This wheel has to turn round a fixed post while its own bearing sits on top of that post. Axis: the post's centre; z from the plate that the post stands on.

The post is 8.4 mm across up to z = 2.9, then 5.8 mm up to 5.2, and its bush ends at 5.5. The wheel's own pinion begins at z = 5.65: 9 teeth, module 0.4, 25 degrees, shift +0.5, turned down to 3.9 mm at its lower end. The two must turn as one.

The driving pinion is 9.4 mm away: 13 teeth, module 0.3, 20 degrees, shift +0.55, for a reduction of 50 : 13. Below its free teeth a wheel ends at z = 1.4. Above them, on the same axis, a 6.9 mm pinion begins at z = 4.2. Float toward either neighbour is 0.35 mm.

Stall torque 0.51 N m, 1,090 rpm, greased. 30,000 a year.

The teeth must lie low and the pinion high, with the post between them, so the wheel is shaped like a hat. I turn it from both sides out of heat-treated 42CrMo4 bar, then broach and hob it.

The toothed rim gets 1.7 mm of the 2.8 mm between its neighbours: 0.55 mm on each side, of which 0.2 mm is left after float. Fifty teeth at module 0.3 would want 9.45 mm centres, so a shift of -0.72 draws them in to 9.4 mm.

The hat's bore is 8.9 mm, 0.25 mm clear of the post's foot. Its outside is 10.5 mm, which leaves 0.7 mm to the upper pinion and a 0.8 mm wall. The 1.5 mm crown has a broached hole with nine tooth spaces, 0.02 mm tight on the pinion. At stall their flanks carry 286 N on 3.9 mm², or 73 MPa.

The part in build123d (millimetres):

```python
"""Wheel B. Its lower face is drawn at z = 0 and lies 1.95 mm above the plate.

The heights in the constants count from the servo's rear face; the plate's top is at 23.8 there.
"""

import math
from collections import namedtuple
from build123d import *

LEAD_IN = 0.3
Gear = namedtuple("Gear", "module teeth shift tip backlash angle", defaults=[20])  # tip: the blank's diameter; backlash: taken off each tooth
WHEEL_B = Gear(0.3, 50, -0.72, 15.15, 0.02)
PINION_B = Gear(0.4, 9, 0.5, 4.68, 0.015, 25)


def root_d(gear):
    return gear.module * (gear.teeth - 2.5 + 2 * gear.shift)


PRESS = 0.02
BUSH_L, BUSH_PROUD = 2.6, 0.3
DECK_LOW = 21.5
POST_TOP = 29
END_PLAY, SHAFT_END_PLAY = 0.1, 0.15  # at each face of gear A (the driving pinion and the wheel below) and gear C (the upper pinion); at each shoulder of gear B (this wheel and its own pinion)
WHEEL_GAP = 0.55  # between gears that overlap: 0.2 is left when both float toward each other
POST_BUSH_Z = POST_TOP + BUSH_PROUD - BUSH_L
GEAR_A_Z, WHEEL_A_W = DECK_LOW + BUSH_L + END_PLAY, 1
WHEEL_B_Z, WHEEL_B_W = GEAR_A_Z + WHEEL_A_W + WHEEL_GAP, 1.7
PINION_B_Z = POST_BUSH_Z + BUSH_L + SHAFT_END_PLAY
HAT_D, HAT_BORE, HAT_CROWN = 10.5, 8.9, 1.5
HAT_TOP = PINION_B_Z + HAT_CROWN
Stub = namedtuple("Stub", "d pilot")  # a pinion's teeth, turned down to key it into its wheel
STUB_B = Stub(3.9, 3.3)
UP = (Align.CENTER, Align.CENTER, Align.MIN)


def polar(radius, angle):
    return radius * math.cos(angle), radius * math.sin(angle)


def teeth_sketch(gear, root=None):
    """Involute teeth, the first one on +x; root may cut them short."""
    pitch_r, pressure = gear.module * gear.teeth / 2, math.radians(gear.angle)
    base_r, tip_r, root_r = pitch_r * math.cos(pressure), gear.tip / 2, (root or root_d(gear)) / 2
    thickness = gear.module * (math.pi / 2 + 2 * gear.shift * math.tan(pressure)) - gear.backlash

    def half(radius):
        slope = math.acos(min(base_r / radius, 1))
        return thickness / (2 * pitch_r) + math.tan(pressure) - pressure - math.tan(slope) + slope

    gap_r = root_r if root else root_r + gear.module / 4  # where the rounded root begins
    foot_r, step = max(base_r, gap_r), 2 * math.pi / gear.teeth
    radii = [foot_r + (tip_r - foot_r) * (k / 4) ** 1.5 for k in range(5)]
    with BuildLine() as tooth:
        for side in (-1, 1):
            Spline([polar(r, side * half(r)) for r in radii])
            if foot_r > gap_r:
                Line(polar(gap_r, side * half(gap_r)), polar(foot_r, side * half(foot_r)))
        ThreePointArc([polar(tip_r, side * half(tip_r)) for side in (-1, 0, 1)])
        ThreePointArc(polar(gap_r, half(gap_r)), polar(root_r, step / 2), polar(gap_r, step - half(gap_r)))
    with BuildSketch() as teeth:
        add(Face(Wire([turn * edge for turn in PolarLocations(0, gear.teeth).locations for edge in tooth.edges()])))
    return teeth.sketch


def keyed_hole(pinion, stub):
    """The broached hole of a wheel, tight on its pinion's stub."""
    return teeth_sketch(pinion._replace(tip=stub.d - PRESS, backlash=pinion.backlash + PRESS / 2), stub.pilot)


height = HAT_TOP - WHEEL_B_Z
with BuildPart() as wheel:
    extrude(teeth_sketch(WHEEL_B), WHEEL_B_W)
    Cylinder(HAT_D / 2, height, align=UP)
    chamfer(wheel.edges().group_by(Axis.Z)[-1], LEAD_IN)
    Cylinder(HAT_BORE / 2, height - HAT_CROWN, align=UP, mode=Mode.SUBTRACT)
    extrude(keyed_hole(PINION_B, STUB_B), height, mode=Mode.SUBTRACT)

result = wheel.part
```
